Two motor leads, each 4.8 mm thick, pass down through a robot's moving platform and continue below it as coils that wind and unwind. They must be held where they pass, so that the coils' movement does not reach the leads above. The platform is 20 mm thick and has a round-ended window of 38 × 14 mm. The leads come through 11 mm to one side of the window's centre, 6 mm apart across its width. Their 15 mm couplings are wider than the window and are wired on once the leads are through; this part is fitted after that. The platform is shaken at up to 120 cycles a minute, and a fitter must be able to free a lead on site without special tools. The yearly need is 200.

A rubber plug squeezed into the window can hold itself and the leads with no screws. At 200 a year a mould is not worth making, so it is cut by laser from 8 mm EPDM sheet.

The outline is the window's own shape, 0.6 mm larger each way: 38.6 × 14.6 mm. That squeeze keeps it in place and also closes it round the leads. The two holes are 4.5 mm for 4.8 mm leads, so they grip the sheath lightly without crushing it.

The couplings could never pass such holes. A 1.2 mm slit therefore runs from each hole to the nearest long edge. The leads are pressed in sideways. The 0.6 mm squeeze narrows the slits but does not shut them; the window's wall lies across their open ends and keeps the leads in. To free a lead, the fitter pushes the plug out and opens the slit by hand.

The part in FreeCAD (millimetres):

```python
"""Cable grip."""

import FreeCAD as App
import Part
from FreeCAD import Vector

PLATFORM_WINDOW = (38, 14)
GRIP_T, GRIP_SQUEEZE, GRIP_SLIT, GRIP_HOLE, GRIP_HOLES = 8, 0.6, 1.2, 4.5, [(-11, 3), (-11, -3)]  # for the tilt motor's leads


def cable_grip_outline():
    length, width = (size + GRIP_SQUEEZE for size in PLATFORM_WINDOW)
    r = width / 2
    x = length / 2 - r
    return Part.Wire([
        Part.LineSegment(Vector(-x, -r, 0), Vector(x, -r, 0)).toShape(),
        Part.Arc(Vector(x, -r, 0), Vector(x + r, 0, 0), Vector(x, r, 0)).toShape(),
        Part.LineSegment(Vector(x, r, 0), Vector(-x, r, 0)).toShape(),
        Part.Arc(Vector(-x, r, 0), Vector(-x - r, 0, 0), Vector(-x, -r, 0)).toShape(),
    ])


grip = Part.Face(cable_grip_outline()).extrude(Vector(0, 0, GRIP_T))

slit_length = PLATFORM_WINDOW[1] / 2
for x, y in GRIP_HOLES:
    grip = grip.cut(Part.makeCylinder(GRIP_HOLE / 2, GRIP_T, Vector(x, y, 0)))
    corner = Vector(x - GRIP_SLIT / 2, 2 * y - slit_length / 2, 0)
    grip = grip.cut(Part.makeBox(GRIP_SLIT, slit_length, GRIP_T, corner))

result = grip.removeSplitter()
Part.show(result)
```
